Top and back of a small fighting robot's trunk, 200 a year. It ties the shoulders together and carries head, electronics and back cover.

Datum: hip axes' midpoint; x sideways, y back, z up.

- Shoulder mounts below: faces at z = 78, M2 threads at x = ±32 and ±45, y = -10.5 and 11.5.
- Head above: four M2.5 fixings at x = ±8, y = -2 and 14.
- Two braces end at y = 32, x = ±38, z = 31, with M2.5 threads.
- Controller behind the braces' plane: M2.5 fixings at x = ±36, z = 3 and 37, held 5 mm off.
- Battery box, 26.4 wide, passes from z = 42 to 75.4; its M2 screws are at x = ±18, z = 70.
- Back cover, 88.3 mm wide inside: M2 screws from the sides at y = 40, z = 10 and 46.
- The arms' leads pass beside the box and need tying near x = ±48, y = 24.
- A backward fall puts about 430 N on one rear corner (estimate).

A top at z = 78 and a wall at y = 32 can be one folded sheet, which saves a joint between top and back. I use 1.5 mm 5052-H32, laser cut and folded.

The wall is 88 mm wide, which leaves 0.15 mm a side in the cover. Its two edges turn back as flanges to y = 45. They take the cover's screws in clinch nuts and stiffen the wall against a fall. They are folded before the wall itself.

The battery opening is 27 mm wide, 0.3 mm clear on each side, and runs up through the fold. A 43 x 12 mm slot across it lets the arms' leads through. The top widens into a rounded pad at each side, with two slots for a cable tie, turned to aim the lead out and back.

Studs and standoffs are pressed into plain holes, so nothing has to be held from behind. A standoff's 4.2 mm press-in hole wants about 6 mm to a free edge, or the sheet bulges and holds the standoff poorly. The wall therefore goes down to z = -3, 6 mm below the two lower standoffs; ending it at z = -1 would leave 4 mm. At the side the wall's flat ends 5 mm from them, 1 mm short for a free edge, so the flanges start at z = -1, below these holes, and back them there. The cover's M2 clinch nuts want only 4.8 mm, and sit 5 mm from the flanges' free edge. The wall's strength in a corner fall is to be tested.

CAD program (CadQuery, mm):

```python
"""Deck."""

import math
import cadquery as cq

SHEET = 1.5
M2 = 2.0
M2_CLEAR = 2.2
M2_5, M2_5_CLEAR = 2.5, 2.7
CLINCH_HOLE = 4.2
TIE_SLOT = (3.6, 1.6)
TIE_PITCH = 7
TIE_PAD = 6.5  # radius of the sheet round a tie's two slots
SEAT = 18
MOUNT_MID = 18.5
MOUNT_BOLTS = (22, 13)
BELLY_TOP, BELLY_WIDE = 42, 97
SHOULDER = (38.5, 19, BELLY_TOP + SEAT)  # on the axis of the servo that the shoulder mounts hold, midway through its case
DECK_Z = SHOULDER[2] + SEAT
DECK_TOP = DECK_Z + SHEET
HEAD_STUDS = [(x, y) for x in (-8, 8) for y in (-2, 14)]
WALL_Y, WALL_WIDE, WALL_LOW, WALL_FLANGE = 32, 88, -3, 13  # the deck's back wall; it ends 6 below the lower standoffs
POSTS = [(x, 31) for x in (-38, 38)]  # the braces' screws, beside the wall's flanges, to keep a fall's load off the wall's middle and the board
DECK_TIE, DECK_TIE_TURN = (48, 24), 75  # it aims the arm's lead out and back, away from the turning shoulder
LEAD_WAY = (43, 12, 58)  # in the wall, for the arms' leads: wide, high, height of its middle
PRINT_PLAY = 0.3
COVER_SCREWS = [(WALL_Y + 8, z) for z in (10, 46)]
BATTERY = (23, 58, 30)
BOX_WALL = 1.2
BOX_PLAY = 1
BOX_WIDE, BOX_HIGH = (BATTERY[k] + BOX_PLAY + 2 * BOX_WALL for k in (0, 2))
BOX_SCREWS = [(x, 70) for x in (-18, 18)]
BOARD_Z = 20
BOARD_HOLES = [(x, y) for x in (-36, 36) for y in (-17, 17)]


def outline(plane, rounds):
    """A closed wire of tangents drawn anticlockwise from round to round: (x, y, radius), hollow if negative, a corner if 0."""
    lines = []
    for (x0, y0, r0), (x1, y1, r1) in zip(rounds, rounds[1:] + rounds[:1]):
        a = math.atan2(y1 - y0, x1 - x0) - math.acos((r0 - r1) / math.hypot(x1 - x0, y1 - y0))
        u, v = math.cos(a), math.sin(a)
        lines.append(((x0 + u * r0, y0 + v * r0), (x1 + u * r1, y1 + v * r1)))
    wire = cq.Workplane(plane).moveTo(*lines[0][0])
    for (_, end), (onward, _) in zip(lines, lines[1:] + lines[:1]):
        wire = wire.lineTo(*end)
        if math.dist(end, onward) > 1e-6:
            wire = wire.tangentArcPoint(onward, relative=False)
    return wire.close()


def tab(plane, x0, x1, root, tip, radius):
    """A flange's outline from its root to its tip, whose two free corners are round."""
    inward = math.copysign(radius, root - tip)
    rounds = [(x0, root, 0), (x1, root, 0), (x1 - radius, tip + inward, radius), (x0 + radius, tip + inward, radius)]
    return outline(plane, rounds if tip > root else rounds[::-1])


def holes(plane, points, d):
    """Drills along the plane's normal, to either side of it."""
    return cq.Workplane(plane).pushPoints(points).circle(d / 2).extrude(100, both=True)


def grid(x, y, wide, high):
    return [(x + i * wide / 2, y + j * high / 2) for i in (-1, 1) for j in (-1, 1)]


def tie_slots(x, y, angle):
    """The two slots of a tie, whose lead runs at this angle."""
    a = math.radians(angle)
    u, v = -math.sin(a) * TIE_PITCH / 2, math.cos(a) * TIE_PITCH / 2
    return (
        cq.Workplane("XY")
        .pushPoints([(x + u, y + v), (x - u, y - v)])
        .slot2D(*TIE_SLOT, angle)
        .extrude(100, both=True)
    )


TRUNK_BOLTS = [p for s in (1, -1) for p in grid(s * SHOULDER[0], SHOULDER[1] - MOUNT_MID, *MOUNT_BOLTS[::-1])]
BOARD_BOLTS = [(-x, BOARD_Z + y) for x, y in BOARD_HOLES]

half, y, back = WALL_WIDE / 2 - 2 * SHEET, WALL_Y - SHEET, WALL_Y + 2 * SHEET
wide, z0, z1 = BELLY_WIDE / 2, WALL_LOW + 2, 72  # the flanges, from z0 to z1, back the standoffs' holes at the side
edge = [(wide - 4, -15, 4), (wide + 4, 13, -4), (*DECK_TIE, TIE_PAD), (half, y, 0)]
rounds = [*edge, *((-u, v, r) for u, v, r in edge[::-1])]

top = outline(cq.Plane.named("XY", (0, 0, DECK_Z)), rounds).extrude(SHEET)
top_bend = (
    cq.Workplane("XZ", origin=(0, y, DECK_TOP - 2 * SHEET))
    .moveTo(0, 1.5 * SHEET)
    .rect(2 * half, SHEET)
    .revolve(90, (0, 0), (-1, 0))
)
wall = tab(cq.Plane.named("XZ", (0, WALL_Y, 0)), -half, half, DECK_Z - SHEET, WALL_LOW, 2).extrude(-SHEET)

side_bend = (
    cq.Workplane("YZ", origin=(half, back, 0))
    .moveTo(-1.5 * SHEET, (z0 + z1) / 2)
    .rect(SHEET, z1 - z0)
    .revolve(90, (0, 0), (0, 1))
)
side_plane = cq.Plane((WALL_WIDE / 2, 0, 0), (0, 0, 1), (-1, 0, 0))
flange = tab(side_plane, z0, z1, back, WALL_Y + WALL_FLANGE, 3).extrude(SHEET).union(side_bend)

deck = top.union(top_bend).union(wall).union(flange).union(flange.mirror("YZ"))

deck = deck.cut(holes("XY", TRUNK_BOLTS, M2_CLEAR)).cut(holes("XY", HEAD_STUDS, M2_5))
for s in (1, -1):
    deck = deck.cut(tie_slots(s * DECK_TIE[0], DECK_TIE[1], s * DECK_TIE_TURN))
deck = (
    deck.cut(holes("XZ", POSTS, M2_5_CLEAR))
    .cut(holes("XZ", BOX_SCREWS, M2))
    .cut(holes("XZ", BOARD_BOLTS, CLINCH_HOLE))
    .cut(holes("YZ", COVER_SCREWS, CLINCH_HOLE))
)

# the battery box passes here, and the arms' leads beside it
way = (
    cq.Workplane("XZ", origin=(0, y - SHEET, 0))
    .moveTo(0, BELLY_TOP - PRINT_PLAY + BOX_HIGH)
    .rect(BOX_WIDE + 2 * PRINT_PLAY, 2 * BOX_HIGH)
    .extrude(-4 * SHEET)
)
lead_way = (
    cq.Workplane("XZ", origin=(0, y - SHEET, 0))
    .moveTo(0, LEAD_WAY[2])
    .slot2D(*LEAD_WAY[:2])
    .extrude(-4 * SHEET)
)

result = deck.cut(way).cut(lead_way)
```
